Two side guides keep small parts on a feeder belt, and carry the hopper above it. One design should fit both sides. Take x from the left end of the feeder's walls and z from the belt's top.

The walls are 214 mm apart and the belt, 176 mm wide, runs midway between them. Both walls have 6.6 mm holes at z = 33 and x = 70, 350 and 610 mm. The last hole is at x = 973 in the front wall, but at 930 in the rear one. A plate knocks the belt from below, and its edges must not jump out. Leave a lane of at least 150 mm.

The hopper's bridge rests at z = 66 mm, on M6 screws at x = 690 and 890 mm, 12.5 mm from each wall. Full, it weighs some 32 kg and shakes with 300 N. Keep between x = 0 and 1,010 mm, and guide the belt from x = 112 to 970. We need 40 a year.

The guide must fill the space from the wall to just over the belt's edge, and stand high enough for the hopper. A flat bar, 25 x 65 mm, does both. It covers 6 mm of belt on each side and leaves a 164 mm lane. It stands 1 mm above the belt.

I use 6061 bar with 1.5 mm round edges, since the belt rises against the lower one at each knock. It is sawn to 990 mm, drilled, tapped and anodised.

Half the hopper's weight and shake is about 307 N. At mid-span between screws 363 mm apart it makes 28 N m, and only 1.6 MPa in the upright bar.

Five M6 threads run through the bar at z = 33. They include both last positions, so the same piece fits either wall and one thread stays empty. Two more, 14 mm deep, take the bridge's screws in the top edge.

The part in FreeCAD (millimetres):

```python
"""Belt guide."""

import FreeCAD as App
import Part
from FreeCAD import Vector

PITCH = {3: 0.5, 4: 0.7, 5: 0.8, 6: 1.0, 8: 1.25, 10: 1.5, 12: 1.75, 16: 2.0}  # ISO metric coarse
FEED_WIDTH = 220.0
WALL_THICK = 3.0
FEED_INSIDE = FEED_WIDTH - 2 * WALL_THICK
GUIDE, GUIDE_EDGE, GUIDE_X, GUIDE_BOTTOM = (25.0, 65.0), 1.5, (34.0, 1024.0), 1096.0
GUIDE_SCREWS, LAST_GUIDE_SCREW, GUIDE_SCREW_Z = (100.0, 380.0, 640.0), (1003.0, 960.0), 1128.0  # the last one in the front and in the rear wall
HOPPER_DRIVE_X = 820.0
BRIDGE_SCREWS = (200.0, FEED_INSIDE - GUIDE[0])
UP = Vector(0, 0, 1)
BACK = Vector(0, 1, 0)


def pair(pitch):
    return [side * pitch / 2 for side in (-1, 1)]


def drilled(shape, d, depth, points, z=UP):
    """Holes that go in against z from each point."""
    return shape.cut([Part.makeCylinder(d / 2, depth, point, z * -1) for point in points])


def tapped(shape, d, depth, points):
    """Blind threads, with the core hole three pitches deeper."""
    shape = drilled(shape, d, depth, points)
    return drilled(shape, round(d - PITCH[d], 1), depth + 3 * PITCH[d], points)


def make_belt_guide():
    """x is 30 mm more than from the left end of the walls, z from its lower edge, 1 mm above the belt; the belt rises against its round edge when the flip plate strikes."""
    thick, height = GUIDE
    length = GUIDE_X[1] - GUIDE_X[0]
    guide = Part.makeBox(length, thick, height, Vector(GUIDE_X[0], -thick / 2, 0))
    guide = guide.makeFillet(GUIDE_EDGE, [e for e in guide.Edges if abs(e.Length - length) < 1e-6])
    guide = drilled(guide, 6, thick, [Vector(x, thick / 2, GUIDE_SCREW_Z - GUIDE_BOTTOM) for x in GUIDE_SCREWS + LAST_GUIDE_SCREW], BACK)
    guide = tapped(guide, 6, 14, [Vector(HOPPER_DRIVE_X + x, 0, height) for x in pair(BRIDGE_SCREWS[0])])
    return guide


result = make_belt_guide()
Part.show(result)
```
